- What it does: marks the place of a switch in a gripper's slot, so a replacement goes back to the same spot.
- Datum: the slot's axis, mm.
- Slot: round, 4.1 diameter, in anodised aluminium. Its axis lies 1.15 under the body's face, which leaves a mouth 3.4 wide. It is open at the body's end, where the stop slides in.
- Switch: round, 4 diameter, pushed against the stop by hand.
- It has to hold anywhere along the slot, be released from the front with a small key, and leave no mark on the slot's lips.
- It may stand up to 0.5 proud of the face.
- 5 to 90 °C, some grease and oil.
- Yearly number: 1,500.

The stop only resists a hand's push, so a small acetal moulding is enough, and it is softer than the anodised lips it presses on.

Its section follows the slot: 4 mm round, with a 3.2 mm neck that fills the mouth and keeps it upright. The back is cut flat 1.3 mm behind the axis, which leaves 0.75 mm to the slot's floor. A through hole is cored and then tapped M2. A 3 mm set screw in it bears on the slot's floor and lifts the stop against the lips. That clamps it anywhere along the slot, and the screw's end stays below the face.

Lifted, the neck stands about 0.24 mm proud. The length is 5.3 mm. The mould parts at the widest line, so neither half has an undercut.

CAD program (CadQuery, mm):

```python
"""Sensor stop. Origin on the slot's axis, with z out of the slot."""

import math
import cadquery as cq

M2 = 2
STOP_L = 5.3
STOP_D = 4
STOP_NECK = 3.2
STOP_FRONT, STOP_BACK = 1.3, 1.3  # from the stop's axis
STOP_SINK = 2.6

hole = M2

neck_z = math.sqrt((STOP_D / 2) ** 2 - (STOP_NECK / 2) ** 2)  # where the neck meets the round
back_y = math.sqrt((STOP_D / 2) ** 2 - STOP_BACK**2)  # half the width of the flat back

stop = (
    cq.Workplane("YZ")
    .moveTo(STOP_NECK / 2, STOP_FRONT)
    .lineTo(STOP_NECK / 2, neck_z)
    .threePointArc((STOP_D / 2, 0), (back_y, -STOP_BACK))
    .lineTo(-back_y, -STOP_BACK)
    .threePointArc((-STOP_D / 2, 0), (-STOP_NECK / 2, neck_z))
    .lineTo(-STOP_NECK / 2, STOP_FRONT)
    .close()
    .extrude(STOP_L / 2, both=True)
    .faces(">Z")
    .workplane(origin=(0, 0, 0))
    .cskHole(hole, STOP_SINK, 90)
)

result = stop
```
